A drone's power board carries 150 A, and 300 A for seconds, close to crop spray. It is to be sealed in poured resin and needs a form that stays on it.

Datum: centre of the board's underside, z up.
- Board: 100 × 76 × 1.6 mm, its corners rounded to 3 mm.
- It stands on four hexagonal spacers, 5.5 mm across flats, at (±45, ±15). They must stay free of resin, so that the board can be unscrewed.
- Sockets lie on top and stick out over the edges: four, 21 mm wide, at x ±12.5 and ±35.5 on the rear edge; four, 10 mm wide, at x ±11 and ±33 on the front edge.
- Solder pins reach 1.3 mm below the board.
- Resin: 3 mm or more above the board, and at least 1 mm below the pins.
- The frame's floor is at z −8. Under the board's front edge, at x ±40, the ends of two M4 screws stand up from it to z −4.5.
- 400 a year.

The pins and their 1 mm of resin ask for 2.3 mm below the board; the tray gives 2.5. Its rim stands 3.2 mm above the board's top. With a 1.2 mm floor it ends at z −3.7, 4.3 mm clear of the frame's floor and 0.8 mm clear of the two screws' ends.

Four hollow bosses rise from the floor to the board's underside. Each has a 6.8 mm hole that passes over a spacer, 6.35 mm across its corners. The board rests on the bosses while the resin is poured, and they keep it away from the spacers from below. From above it would run through the board's four screw holes into the bosses, so a 7 mm plug must stand on each hole until the resin has set. The well that it leaves takes the head of an M3 screw.

The walls leave about 0.9 mm round the board for resin to flow down. They are notched to the board's top at each socket, exactly as wide as the socket, so that little resin escapes.

ASA is stiff, moulds accurately and bonds to the resin. With 1.2 mm walls and 1° of draft the tray leaves its injection mould in a straight pull.

CAD program (CadQuery, mm):

```python
"""Board tray."""

import math
import cadquery as cq

BOARD_T = 1.6
POWER_BOARD = (100, 76)
POWER_PITCH = (90, 30)
ARM_SOCKETS, AUX_SOCKETS = (35.5, -35.5, 12.5, -12.5), (-33, -11, 11, 33)  # x of the sockets on its rear and front edges
TRAY_WALL, TRAY_ROOM, TRAY_BOSS, POTTING_Z = 1.2, 1, (9.2, 6.8), (-2.5, BOARD_T + 3.2)  # the board lies in a tray, under resin


def tan(degrees):
    return math.tan(math.radians(degrees))


def drafted(width, length, z0, z1, draft, radius):
    """A prism that narrows from z0 toward z1."""
    by = 2 * abs(z1 - z0) * tan(draft)
    start = cq.Sketch().rect(width, length).vertices().fillet(radius)
    end = cq.Sketch().rect(width - by, length - by).vertices().fillet(radius)
    return (
        cq.Workplane("XY")
        .placeSketch(start.moved(cq.Location((0, 0, z0))), end.moved(cq.Location((0, 0, z1))))
        .loft(ruled=True)
    )


def pegs(d, z0, z1, draft=1):
    """Bosses or core pins at the board's screws, d across at z0, that widen toward z1."""
    length = abs(z1 - z0)
    peg = cq.Solid.makeCone(
        d / 2, d / 2 + length * tan(draft), length, cq.Vector(0, 0, z0), cq.Vector(0, 0, z1 - z0)
    )
    return cq.Workplane("XY").rarray(*POWER_PITCH, 2, 2).eachpoint(lambda loc: peg.moved(loc))


def socket_rooms(sockets, w, reach, edge):
    """Where the power board's sockets lie, and pass the tray's wall."""
    y = edge * (POWER_BOARD[1] / 2 + (10 - reach) / 2)
    return (
        cq.Workplane("XY", origin=(0, 0, BOARD_T))
        .pushPoints([(x, y) for x in sockets])
        .box(w, reach + 10, 20 - BOARD_T, centered=(True, True, False))
    )


def tray_room(wall=0.0):
    low, high = POTTING_Z
    width, length = (size + 2 * (TRAY_ROOM + wall) for size in POWER_BOARD)
    return drafted(width, length, high, low - wall, 1, radius=4 + wall)


tray = (
    tray_room(TRAY_WALL)
    .cut(tray_room())
    .cut(socket_rooms(ARM_SOCKETS, 21, 16, -1))
    .cut(socket_rooms(AUX_SOCKETS, 10, 10, 1))
    .union(pegs(TRAY_BOSS[0], 0, POTTING_Z[0]))
    .cut(pegs(TRAY_BOSS[1], POTTING_Z[0] - TRAY_WALL, 0))
)

result = tray
```
